- Datum: the pivot axis; "ahead" is toward the driven wheel.
- Job: on each side of a six-wheeled indoor robot, this arm shares the weight between a driven wheel and a rear caster. One piece must serve both sides.
- Pivot: a 16 mm journal, 29.3 mm long, with two bronze bushes 20 mm outside and 10 mm long, each with a 2 mm flange.
- Hub motor: fixed 16 mm shaft with a flat 6.5 mm from its axis, 200 mm ahead and 5 mm below. Torque up to 17 N m. The wheel's middle is 40 mm to the side of the arm's.
- Caster: M12 x 25 stem pointing up, its seat 85 mm behind and 10 mm above.
- A front lever's 14 mm rubber tip presses down with 90 N, 244 mm ahead, at pivot height.
- Stops: rubber bumpers, 20 mm in diameter and 16.8 mm at the tip, on both faces of a fixed plate, 124 mm ahead. Their faces are 5 and 21 mm above the pivot. The plate is a tongue of the chassis plate, 6 mm thick, and runs from 26 to 138 mm ahead. The wheel needs 18 mm of travel each way.
- Wheel load: 300 N, knocks 900 N.
- 1,200 a year.

Everything but the wheel lies in one plane, so the arm is a flat outline milled from 6061 plate. It is symmetrical about its middle plane and fits either side. A thickness of 25 mm leaves 0.3 mm of end play outside the bush flanges.

The motor's shaft enters a U-shaped seat from below, so the wheel load presses it into solid metal. Two M6 threads, 30 mm apart, take a clamp that bears on the shaft's flat and holds the torque. As the wheel stands 40 mm to the side, its load also tips the shaft's inner end down onto the clamp: a 900 N knock gives about 900 x 32 / 17 = 1.7 kN there, which two M6 screws hold easily.

The arm must pass under the fixed plate, and I make it 18 mm deep there. Beside the hub a 900 N knock gives 900 x 172 / 1,350 mm³ = 115 MPa. The wheel's offset adds a twist of 900 x 40 = 36 N m, or 20 MPa in shear; together they make about 120 MPa, about half of the alloy's yield.

A horn reaches back over the plate, so the same arm meets one bumper going up and the other going down, after 5.2° and 5.7°. The nose runs on into a toe for the lever's tip. The tail is 20 mm thick, tapped M12 right through.

CAD program (CadQuery, mm):

```python
"""Rocker."""

from math import radians, tan
import cadquery as cq

WHEEL_D = 170
SHAFT_D = 16
AXLE_Z = WHEEL_D / 2
CASTER_Y = 285
CASTER_H = 100
STEM_D = 12
CHASSIS_Z = CASTER_H
TONGUE_Y = 62
POST_Y = 200
BAR = 20
PIVOT_Y, PIVOT_Z = POST_Y, CHASSIS_Z - BAR / 2
ROCKER_T = 25
ROCKER_DEEP = 18
ROCKER_BACK = -7
ROCKER_BELLY = 80
HUB_R = 17
NOSE = 24
TAIL = 18
TAIL_DEEP = 20
HORN_Z, HORN_DEEP, JAW_GAP = 124, 12, 12
TOE_Y = -44
TOE = 12
BUSH_D = 20
CLAMP_PITCH = 30
CLAMP_THREAD = 14
BUMPER_D = 20
BUMPER_OUT = 124
PITCH = {3: 0.5, 4: 0.7, 5: 0.8, 6: 1, 8: 1.25, 12: 1.75}


def turned(*profile):
    """A solid of revolution about z from (diameter, z) points."""
    points = [(d / 2, z) for d, z in profile]
    return cq.Workplane("XZ").polyline(points).close().revolve(360, (0, 0, 0), (0, 1, 0))


def blind_thread(d, depth):
    """What a drill and a tap take out below z = 0."""
    core, drilled = d - PITCH[d], depth + 3 * PITCH[d]
    return turned((0, 0), (d, 0), (d, -depth), (core, -depth), (core, -drilled), (0, -drilled - core / 2 / tan(radians(70))))


AXLE_AT, STEM_AT, BELLY = (-PIVOT_Y, AXLE_Z - PIVOT_Z), (CASTER_Y - PIVOT_Y, CASTER_H - PIVOT_Z), ROCKER_BELLY - PIVOT_Z
KEEL = ROCKER_BACK - ROCKER_DEEP
HORN = HORN_Z - PIVOT_Z


def arm_outline(nose):
    """x runs from the pivot toward the caster, and y up. Rocker and lever have the same hub and tail; each corner has its radius."""
    stem, tail = STEM_AT
    corners = [(10, KEEL, 20), (52, tail, 20), (stem + TAIL, tail, 3), (stem + TAIL, tail + TAIL_DEEP, 3), (36, tail + TAIL_DEEP, 20), (-12, HUB_R, 12), (-28, ROCKER_BACK, 11), *nose]
    points = [c[:2] for c in corners]
    outline = cq.Sketch().polygon([*points, points[0]])
    for x, y, radius in corners:
        outline = outline.vertices(cq.selectors.NearestToPointSelector((x, y, 0))).fillet(radius).reset()
    return outline


def rocker_outline():
    """Its horn reaches back over the chassis plate's tongue, so that one bumper ends the wheel's rise and another its drop."""
    axle, toe, throat, horn = AXLE_AT[0], TOE_Y - TOE - PIVOT_Y, TONGUE_Y - JAW_GAP - PIVOT_Y, BUMPER_D / 2 + 2 - BUMPER_OUT
    return arm_outline([(throat, ROCKER_BACK, 11), (throat, HORN, 11), (horn, HORN, 3), (horn, HORN + HORN_DEEP, 3), (throat - 12, HORN + HORN_DEEP, 12), (axle + NOSE, 15, 11),
                        (axle - NOSE + 4, 15, 8), (axle - NOSE - 2, 0, 11), (toe, 0, 3), (toe, BELLY, 3), (axle + NOSE + 4, BELLY, 11), (axle + NOSE + 20, KEEL, 8)])


CLAMP_XS = [AXLE_AT[0] + CLAMP_PITCH / 2, AXLE_AT[0] - CLAMP_PITCH / 2]


def arm(outline):
    """With the seat of its bushes and the thread of its caster."""
    bush = cq.Workplane("XY").circle(BUSH_D / 2).extrude(ROCKER_T, both=True)
    stem = cq.Workplane("XZ", origin=(*STEM_AT, 0)).circle(STEM_D / 2).extrude(-TAIL_DEEP)
    return (
        cq.Workplane("XY")
        .placeSketch(outline)
        .extrude(ROCKER_T / 2, both=True)
        .cut(bush)
        .edges("%CIRCLE")
        .filter(lambda e: abs(e.radius() - BUSH_D / 2) < 0.01)
        .chamfer(0.5)
        .cut(stem)
    )


# for the motor's shaft
seat = (
    cq.Workplane("XY", origin=(AXLE_AT[0], AXLE_AT[1] - SHAFT_D / 2, 0))
    .slot2D(2 * SHAFT_D + 0.05, SHAFT_D + 0.05, 90)
    .extrude(ROCKER_T, both=True)
)

rocker = arm(rocker_outline()).cut(seat)
thread = blind_thread(6, CLAMP_THREAD).rotate((0, 0, 0), (1, 0, 0), 90)
for x in CLAMP_XS:
    rocker = rocker.cut(thread.translate((x, BELLY, 0)))

result = rocker
```
